Operators of a driverless pallet truck need a few controls at hip height. The console holds them and covers the gap in the truck's shell.

X from the middle, Y behind the bumper, Z above the floor:

- Shell below: front at Y 25, rounded over to a flat top at Z 785. The skirts must follow it closely. Its gap spans X ±155, from Z 650 on the front up and back to Y 250.
- Four M6 posts, tops at Z 840, at X ±150, Y 390 and 520.
- Column 210 wide from Y 420 back. The console comes off forward past it.
- A pallet load can come as near as Y 584 and must not touch the console.
- Control panel 238 × 148, centred at Y 128, Z 752, tilted 20° to the front and sunk. Up from its centre: seven 22 mm devices at (0, −22), (±36, 42), (±84, 36), (±78, −24); M4 screws at (±108, ±63).
- A bar, 216 × 14, on the recess's rear wall, 23 up, with M4 screws at X ±32 and ±96.

Yearly need: 120.

A deep, rounded hood with a sunk panel is one formed sheet if every wall releases in the same direction. I choose black ABS, 3.4 thick, vacuum formed.

The pull leans 15.5° forward from the vertical. The upright front then has 15.5° of draft and the sloping tail 6.5°. The recess walls flare by 14° from the panel's own axis, which leaves at least 9.5° along the pull. The sides have 2°.

The recess is 250 × 160 at its floor, 6 larger than the panel all round, and its bottom edge is rounded by 5.

The top lies at 843.4, one wall above the posts. Holes of 9.5 there take steel sleeves, so the screws clamp metal. The skirts are routed to the shell's outline with a gap of 0.5.

Behind, a notch 213 wide and open to the rear lets the console slide forward off the column, once it is lifted by 60: its tail hangs 55 below the tops of the rear posts, behind them. The top ends at 540 and slopes down steeply, so its lowest edge stays about 20 short of the load.

The part in CadQuery (millimetres):

```python
"""Console."""

import math
import cadquery as cq


def polar(r, angle):
    return r * math.cos(math.radians(angle)), r * math.sin(math.radians(angle))


def both(*points):
    """The points, and their mirror images about the second axis."""
    return [(s * p[0], *p[1:]) for p in points for s in SIDES]


def corners(dx, dy):
    return both((dx, -dy), (dx, dy))


SIDES = (1, -1)
CLEAR = {3: 3.4, 4: 4.5, 5: 5.5, 6: 6.6, 8: 9, 10: 11, 12: 13, 16: 17.5, 22: 22.5}  # 22.5: IEC 60947-5-1 panel hole
SKIN = 3.4  # formed wall
SHELL_FRONT, SHELL_REAR, SHELL_TOP = 25, 560, 785
SHELL = dict(front=SHELL_FRONT, top=SHELL_TOP, brow=120, turn=70, crown=450)
LIMITER = (9, 16, 1)  # steel sleeve, flange and its thickness, under the screws of shell and console
CONSOLE_TOP, CONSOLE_FOOT, CONSOLE_GAP = 840 + SKIN, 635, 0.5
CONSOLE = dict(front=19, top=CONSOLE_TOP, brow=110, turn=62, crown=630, half=197, edge=10, draft=2, pull=15.5, base=(19, CONSOLE_FOOT),
               tail=(540, 68))  # the tail's foot stays about 20 short of the load
CONSOLE_POSTS = both((150, 390), (150, 520))
PANEL_AT, PANEL_TILT = (0, 128, 752), 20
RECESS, RECESS_DRAFT = (250, 160, 14), 14
PANEL_SCREWS = corners(108, 63)
PANEL_STOP, PANEL_BUTTONS, PANEL_KNOBS = (0, -22), both((36, 42)), both((84, 36), (78, -24))
PANEL_BAR_UP = 23
PANEL_BAR_HOLES = [(x, 0) for x in (-96, -32, 32, 96)]
PLATE = 10
BULKHEAD_Y = 410
COLUMN_HALF = 105
COLUMN_Y = BULKHEAD_Y + PLATE


def pull_plane(form):
    """The plane of the forming tool's mouth; its normal is the way the cover bulges."""
    return cq.Plane((0, *form["base"]), (1, 0, 0), (0, *polar(1, 90 + form["pull"])))


def shoulder(form, inset):
    """The arcs of a cover's brow and crown, from the front up: centre, radius, start and sweep."""
    brow, crown, turn = form["brow"], form["crown"], form["turn"]
    lean = cq.Vector(*polar(1, 180 - turn))
    crown_at = cq.Vector(form["front"] + brow + lean.x * (brow - crown), form["top"] - crown)
    return ((crown_at + lean * (crown - brow), brow - inset, 180, -turn),
            (crown_at, crown - inset, 180 - turn, turn - 90))


def side_profile(form, inset):
    """A cover from the side: upright front, brow, crown, flat top and tail."""
    tail_y, tail_slope = form.get("tail", (1200, 90))
    half_turn = math.tan(math.radians(tail_slope / 2))
    tail = (tail_y - inset * half_turn, form["top"] - inset)
    trim = (14 - inset) * half_turn  # from the tail's corner to the ends of its round

    def down_tail(distance):
        dy, dz = polar(distance, -tail_slope)
        return tail[0] + dy, tail[1] + dz

    arcs = shoulder(form, inset)
    front, end = form["front"] + inset, down_tail(1800)
    outline = cq.Workplane("YZ").moveTo(front, end[1]).lineTo(front, arcs[0][0].y)
    for centre, r, start, sweep in arcs:
        steps = [polar(r, start + sweep * k / 10) for k in range(1, 11)]
        outline = outline.spline(
            [(centre.x + y, centre.y + z) for y, z in steps],
            tangents=[polar(1, start - 90), polar(1, start + sweep - 90)],
            scale=False,
            includeCurrent=True,
        )
    outline = (
        outline.lineTo(tail[0] - trim, tail[1])
        .tangentArcPoint(down_tail(trim), relative=False)
        .lineTo(*end)
        .close()
    )
    # brow and crown become one smooth edge
    face = cq.Face.makeFromWires(outline.val()).clean()
    return cq.Workplane("YZ").newObject([face])


def formed_body(form, inset, below=0):
    """A cover's solid form, inset from its outside, down to `below` past the tool's mouth."""
    mouth = pull_plane(form)
    low, high = -below - 40, 300
    low_half, high_half = [form["half"] - inset - up * math.tan(math.radians(form["draft"])) for up in (low, high)]
    drafted = (
        cq.Workplane(cq.Plane(mouth.origin, (1, 0, 0), -mouth.yDir))
        .polyline([(-low_half, low), (low_half, low), (high_half, high), (-high_half, high)])
        .close()
        .extrude(800, both=True)
    )
    past_mouth = cq.Workplane(mouth).workplane(offset=-below).rect(1000, 2000).extrude(-60)
    return (
        side_profile(form, inset)
        .extrude(form["half"] + 50, both=True)
        .intersect(drafted)
        .edges()
        .filter(lambda e: abs(e.Center().x) > form["half"] / 2 and mouth.toLocalCoords(e.Center()).z > -below - 39)
        .fillet(form["edge"] - inset)
        .cut(past_mouth)
    )


PANEL_PLANE = cq.Plane(PANEL_AT, (1, 0, 0), (0, *polar(1, 90 + PANEL_TILT)))
RECESS_WALL = cq.Plane(PANEL_PLANE.toWorldCoords((0, RECESS[1] / 2)), (1, 0, 0), (0, *polar(1, 180 + PANEL_TILT - RECESS_DRAFT)))
PANEL_BAR_PLANE = cq.Plane(RECESS_WALL.toWorldCoords((0, PANEL_BAR_UP)), (1, 0, 0), RECESS_WALL.zDir)
PANEL_DEVICES = [PANEL_STOP, *PANEL_BUTTONS, *PANEL_KNOBS]


def hollow(inset):
    """What the formed recess takes away: its floor, drafted walls and a round between them."""
    width, depth, r = RECESS
    grow = inset * math.tan(math.radians(45 - RECESS_DRAFT / 2))
    floor = cq.Sketch().rect(width + 2 * grow, depth + 2 * grow).vertices().fillet(r + grow).reset()
    return (
        cq.Workplane(PANEL_PLANE)
        .workplane(offset=-inset)
        .placeSketch(floor)
        .extrude(70, taper=-RECESS_DRAFT)
        .faces(cq.selectors.DirectionMinMaxSelector(PANEL_PLANE.zDir, False))
        .edges()
        .fillet(5 + inset)
    )


def on_rim(edge):
    """Whether an edge runs around the mouth of the recess, well above the panel."""
    ends = [PANEL_PLANE.toLocalCoords(p) for p in (edge.startPoint(), edge.endPoint())]
    return all(abs(p.x) < 0.6 * RECESS[0] and p.z > 10 for p in ends)


def console_body(inset, below=0):
    return formed_body(CONSOLE, inset, below).cut(hollow(inset)).edges().filter(on_rim).fillet(7 - inset)


console = console_body(0).cut(console_body(SKIN, below=5))

for s in SIDES:  # the skirts follow the shell
    console = console.cut(side_profile(SHELL, -CONSOLE_GAP).extrude(25, both=True).translate((s * CONSOLE["half"], 0, 0)))

top = cq.Workplane("XY").workplane(offset=CONSOLE_TOP)
top_depth = CONSOLE_TOP - (SHELL_TOP - 10)
notch_front, notch_rear = COLUMN_Y - 1.5, SHELL_REAR + 60  # open to the rear, so the console comes off past the column
notch = (
    top.center(0, (notch_front + notch_rear) / 2)
    .rect(2 * (COLUMN_HALF + 1.5), notch_rear - notch_front)
    .extrude(-top_depth)
    .edges("|Z and <Y")
    .fillet(8)
)
posts = (
    cq.Workplane("XY")
    .workplane(offset=CONSOLE_TOP)
    .pushPoints(CONSOLE_POSTS)
    .circle((LIMITER[0] + 0.5) / 2)
    .extrude(-top_depth)
)
console = console.cut(notch).cut(posts)

console = (
    console.copyWorkplane(cq.Workplane(PANEL_PLANE))
    .pushPoints(PANEL_DEVICES)
    .hole(CLEAR[22], SKIN)
    .copyWorkplane(cq.Workplane(PANEL_PLANE))
    .pushPoints(PANEL_SCREWS)
    .hole(CLEAR[4], SKIN)
    .copyWorkplane(cq.Workplane(PANEL_BAR_PLANE))
    .pushPoints(PANEL_BAR_HOLES)
    .hole(CLEAR[4], SKIN)
)

result = console
```
